One body has to hold a fluorescence detector's flow cell, lenses and two monochromators in line without adjustment, 600 a year. From the middle of the cell's channel (x right, y back, z up, in mm), the cell comes in from the front on a 29.9 spigot with its axis at z -4, reaches back to y 10, and seats at y -47 with M4 screws at x/z -12.5/12, -12.5/-20 and 11.5/-20; exciting light enters from a slit at y 72.5, through a 10 mm splitter cube at y 42 under a 15 mm photodiode and a 12 mm lens at y 15, and fluorescence leaves at 90° through a 12 mm lens at x 22 to a slit at x 48. Each monochromator has two M4 screws and two 3 mm dowels on opposite corners of a 24 x 22 rectangle round its slit, the screws at x/z 12/11 and -12/-11 on the rear face and at y/z 11/12 and -11/-12 on the right one, a bench at z -77.5 has M4 screws at x/y 12/-15, -10/48 and 36/18 and a drain at 0/0 that must admit no light, and a lamp shield sits on top with M3 screws at -13/-20 and -13/5.

Nobody will align these optics, so every seat is cut in one solid block, and each face is milled in the set-up that bores it.

The plan is a bar 44 mm wide with a shoulder to the right for the emission side. An extrusion of aluminium 6063 gives that shape; a plain 70 x 119.5 bar would lose a fifth of its section to milling. Pieces are sawn off, milled to 94.5 mm high and anodised black.

The cell's bore is 30 mm, which leaves 0.1 mm of play on the diameter, with a 1.5 mm lead-in to find it by hand. Lens bores of 12.1 mm end on shoulders, so depth is set too. The splitter's pocket is 10.1 mm wide and holds the cube square.

Dowel holes of 2.98 mm grip their pins, 32.6 mm apart across each slit.

Leaks fall through a 7 mm bore 15 mm ahead of the drain, then along a slot 4 mm high. Those two corners leave light no straight way in.

The model, in CadQuery:

```python
"""Cell block."""

from math import radians, tan
import cadquery as cq

PITCH = {2: 0.4, 2.5: 0.45, 3: 0.5, 4: 0.7, 4.83: 0.794, 5: 0.8, 7: 0.75}
DOWEL_BORE = 2.98
DOWEL_DEPTH = 6
T = 1.5
FLOOR = 20
DECK = FLOOR + T
BENCH_T = 8
BENCH_TOP = DECK + BENCH_T
BEAM_Z, ARC_XY, CELL_XY = 107, (52, 43), (123, 50)
ARC_FOOT = BENCH_TOP - BEAM_Z
ARM, SPREAD = 80, 24  # slit to grating; angle between the two arms
GRATING_Y = ARC_XY[1] + (CELL_XY[0] - ARC_XY[0]) / tan(radians(SPREAD))
EXCITATION_GAP, EMISSION_GAP = GRATING_Y - ARM - CELL_XY[1], 48  # from the cell to the two slits
MONO_SCREWS, MONO_DOWELS = [(-12, 11), (12, -11)], [(12, 11), (-12, -11)]
CELL_FLANGE = -47
CELL_BORE = 30
CELL_BORE_Z = -4
CELL_BORE_END = 12
LEAD_IN = 1.5
LENS_BORE, LIGHT_BORE, DIODE_BORE, SPLITTER, SPLITTER_POCKET = 12.1, 10, (15, 6), 10, (10.1, 15.2, 2.6)
DRAIN_BORE, DRAIN_TRAP = (7, -15), (8, 4)  # leaks leave round two corners, which keep the room's light out
CELL_SCREWS = [(-12.5, 12), (-12.5, -20), (11.5, -20)]
CELL_BLOCK_TOP, SPLITTER_Y, RELAY_Y, COLLECTOR_X = 17, 42, 15, 22
CELL_BLOCK_SCREWS, SHIELD_SCREWS = [(12, -15), (-10, 48), (36, 18)], [(-13, -20), (-13, 5)]

# The faces of the block, each with its normal pointing out
FLANGE = cq.Plane((0, CELL_FLANGE, 0), (1, 0, 0), (0, -1, 0))
EXCITATION = cq.Plane((0, EXCITATION_GAP, 0), (-1, 0, 0), (0, 1, 0))
EMISSION = cq.Plane((EMISSION_GAP, 0, 0), (0, 0, 1), (1, 0, 0))
TOP = cq.Plane((0, 0, CELL_BLOCK_TOP), (1, 0, 0), (0, 0, 1))
FOOT = cq.Plane((0, 0, ARC_FOOT), (1, 0, 0), (0, 0, -1))  # its y runs along -y


def bore(body, face, d, depth, points=((0, 0),)):
    return body.cut(cq.Workplane(face).pushPoints(list(points)).circle(d / 2).extrude(-depth))


def tapped(body, face, d, depth, points):
    """A blind thread, with the tap drill three pitches deeper."""
    body = bore(body, face, d, depth, points)
    return bore(body, face, d - PITCH[d], depth + 3 * PITCH[d], points)


cell_block = (
    cq.Workplane("XY", origin=(0, 0, ARC_FOOT))
    .polyline([
        (-22, CELL_FLANGE), (22, CELL_FLANGE), (22, -22), (EMISSION_GAP, -22),
        (EMISSION_GAP, 32), (22, 32), (22, EXCITATION_GAP), (-22, EXCITATION_GAP),
    ])
    .close()
    .extrude(CELL_BLOCK_TOP - ARC_FOOT)
    .edges("|Z")
    .edges(cq.selectors.BoxSelector((21, -40, ARC_FOOT), (23, 40, CELL_BLOCK_TOP)))
    .fillet(3)
)

cell_block = (
    cell_block.copyWorkplane(cq.Workplane(FLANGE))
    .pushPoints([(0, CELL_BORE_Z)])
    .cskHole(CELL_BORE, CELL_BORE + 2 * LEAD_IN, 90, depth=CELL_BORE_END - CELL_FLANGE)
)
cell_block = tapped(cell_block, FLANGE, 4, 8, CELL_SCREWS)

for face, reach, seat in ((EXCITATION, EXCITATION_GAP, RELAY_Y), (EMISSION, EMISSION_GAP, COLLECTOR_X)):
    cell_block = bore(cell_block, face, LENS_BORE, reach - seat)
    cell_block = bore(cell_block, face, LIGHT_BORE, reach - 5)
    cell_block = tapped(cell_block, face, 4, 8, MONO_SCREWS)
    for d, depth in ((DOWEL_BORE, DOWEL_DEPTH), (DOWEL_BORE - 0.2, DOWEL_DEPTH + 1)):
        cell_block = bore(cell_block, face, d, depth, MONO_DOWELS)

cell_block = bore(cell_block, TOP, *DIODE_BORE, [(0, SPLITTER_Y)])
splitter_pocket = (
    cq.Workplane("XY", origin=(0, SPLITTER_Y, -SPLITTER / 2))
    .rect(SPLITTER_POCKET[0], SPLITTER_POCKET[1])
    .extrude(CELL_BLOCK_TOP + SPLITTER / 2)
    .edges("|Z")
    .fillet(SPLITTER_POCKET[2])
)
cell_block = cell_block.cut(splitter_pocket)
cell_block = tapped(cell_block, TOP, 3, 6, SHIELD_SCREWS)

cell_block = tapped(cell_block, FOOT, 4, 10, [(x, -y) for x, y in CELL_BLOCK_SCREWS])
cell_block = bore(cell_block, FOOT, DRAIN_BORE[0], -ARC_FOOT - 10, [(0, -DRAIN_BORE[1])])
drain_trap = (
    cq.Workplane("XY", origin=(0, DRAIN_BORE[1] / 2, ARC_FOOT))
    .slot2D(-DRAIN_BORE[1] + DRAIN_TRAP[0], DRAIN_TRAP[0], 90)
    .extrude(DRAIN_TRAP[1])
)
cell_block = cell_block.cut(drain_trap)

result = cell_block
```
